- Swinging bolt of a door latch in an indoor panel board; 2,000 a year.
- Datum: its pivot axis; x toward the keeper, y up.
- Pivot: 5.5 mm diameter, with 2.2 mm between the latch case and an 11 mm washer on the wall side.
- Keeper: starts at x = 23, flat from y = −5 to 20, with a ramp below it down to y = −20. Level, the bolt must lie behind the flat and lap it by at least 5 mm.
- Drive: a round finger, about 2.8 mm thick at the bolt, moves from (7.2, 4) down to (7.2, −4.5) and tilts 35° in the vertical plane as it goes. This stroke must free the bolt from the keeper, and the return must lift it level.
- A 5.6 mm screw head stands at (3.7, 16), in the bolt's plane. A sheet-steel lip stands at x = 40.7.
- Load: 100 N toward the wall, at worst on the bolt's tip.

A flat plate does this job, and the gap at the pivot sets its thickness: 2 mm, with 0.2 mm of play. It is laser-cut, as 2,000 a year don't call for a die, and zinc plated.

The tongue is 12 mm wide and ends 30 mm from the pivot, so it laps the keeper by 7. With 100 N at the tip, the weakest section lies beside the drive slot, where 12.8 mm of width remains: 100 × 24 / 8.5 mm³ = 280 MPa. Soft sheet would bend, so I use S355.

The tilted finger needs about 4.5 mm of slot, and I give it 5.4. The slot's top comes to y = 5.85, almost at the tongue's edge, so the plate rises to y = 12 there. Turning, that raised part passes the screw head by 0.8 mm.

The stroke turns the plate about 50°. With its upper tip corner cut off by 5 mm, it leaves the keeper after 42°. A corner only rounded to 2 mm would need the whole 50°.

CAD program (build123d, mm):

```python
"""Lock plate."""

from build123d import *

PIVOT_D = 5.5
PLATE_T = 2
PLATE_PLAY = 0.2
TONGUE_L, TONGUE_W, TONGUE_BEVEL, SLOT_W, SLOT_L, SLOT_RADIUS, SLOT_ANGLE = 30, 12, 5, 5.4, 7, 8, 21

with BuildPart() as plate:
    with BuildSketch() as blank:
        with Locations(((TONGUE_L - TONGUE_W / 2) / 2, 0)):
            Rectangle(TONGUE_L + TONGUE_W / 2, TONGUE_W)
        with Locations((-TONGUE_W / 2, 0)):
            Rectangle(TONGUE_W + SLOT_RADIUS, TONGUE_W, align=Align.MIN)
        chamfer(blank.vertices().group_by(Axis.X)[-1].sort_by(Axis.Y)[-1], TONGUE_BEVEL)  # the corner that leaves the keeper last
        fillet(blank.vertices(), 2)
        Circle((PIVOT_D + PLATE_PLAY) / 2, mode=Mode.SUBTRACT)
        with PolarLocations(SLOT_RADIUS, 1, SLOT_ANGLE):
            SlotOverall(SLOT_L, SLOT_W, mode=Mode.SUBTRACT)
    extrude(amount=PLATE_T)

result = plate.part
```
